When a starter's pinion takes up the load, the planetary ring gear jerks against its support. Six of these parts stand between the two and soften the blow.

- Ring gear: 74 mm outside diameter, 13.5 mm wide, with six lugs 8 mm wide that reach to radius 42.
- Support: a round room of radius 42.6 mm or more. Midway between the lugs it has ribs, 12 mm long, that start at the room's front end wall. They are 5 mm wide there and narrow to 4.4 mm at the free end.
- A flat plate closes the room 14 mm behind that wall.
- Torque on the ring gear: 23 N m when cranking, 62 N m when the engine is locked, shared by six lugs, mostly in one direction.
- The parts must not rattle or creep out of place.
- Oil and grease, -40 to 120 °C.
- 300,000 a year.

Rubber is the plain answer to a jerk, and NBR stands the grease. The pressure allows it: 62 N m at a radius of 39.5 mm is 260 N on each lug, and a lug offers 5 x 13.5 mm, so 3.9 MPa when locked and 1.4 MPa when cranking.

Each cushion fills the whole arc from one lug to the next and straddles the rib between them. That leaves nearly 15 mm of rubber on either side of the rib, and one shape serves both directions. The slot for the rib is 12 mm deep in a length of 14.4 mm, so a 2.4 mm bridge joins the halves, and there are six pieces to fit, not twelve.

It is slightly oversize where it touches: 0.2 mm at each lug, 0.4 mm under the plate, and 0.6 mm over the rib at the wall, which falls to nothing at the rib's free end. That stops rattle. Outside, at radius 42.3, it has 0.3 mm or more to bulge into.

It is pressed in a shut mould.

The model, in CadQuery:

```python
"""Cushion.

z = 0 is the end at the plate, and the slot opens at the top, toward the room's front end wall.
CARRIER_Z is the station of that wall, and COVER_PLATE_Z that of the plate's rear face.
"""

import math
import cadquery as cq

RING_R, RING_LUGS, RING_LUG_R, RING_LUG_W, RIB_W, RIB_L = 37, 6, 42, 8, 5, 12
CARRIER_Z = -85.5
COVER_PLATE_Z = -101
COVER_PLATE_T = 1.5


def polar(r, angle):
    return r * math.cos(math.radians(angle)), r * math.sin(math.radians(angle))


RIB_ANGLE, CUSHION_L = 180 / RING_LUGS, CARRIER_Z - COVER_PLATE_Z - COVER_PLATE_T + 0.4

# The wedge's sides run parallel to the lugs' centre lines, half a lug width inside them
apex = (RING_LUG_W - 0.4) / 2 / math.sin(math.radians(RIB_ANGLE))
x, y = polar(2 * RING_R, RIB_ANGLE)
wedge = (
    cq.Workplane("XY")
    .polyline([(apex, 0), (apex + x, -y), (apex + x, y)])
    .close()
    .extrude(CUSHION_L)
)

rib_slot = (
    cq.Workplane("XY", origin=(RING_R, 0, CUSHION_L - RIB_L))
    .box(RING_R, RIB_W - 0.6, RIB_L, centered=(True, True, False))
)

cushion = (
    cq.Workplane("XY")
    .circle(RING_LUG_R + 0.3)
    .circle(RING_R)
    .extrude(CUSHION_L)
    .intersect(wedge)
    .cut(rib_slot)
)

result = cushion
```
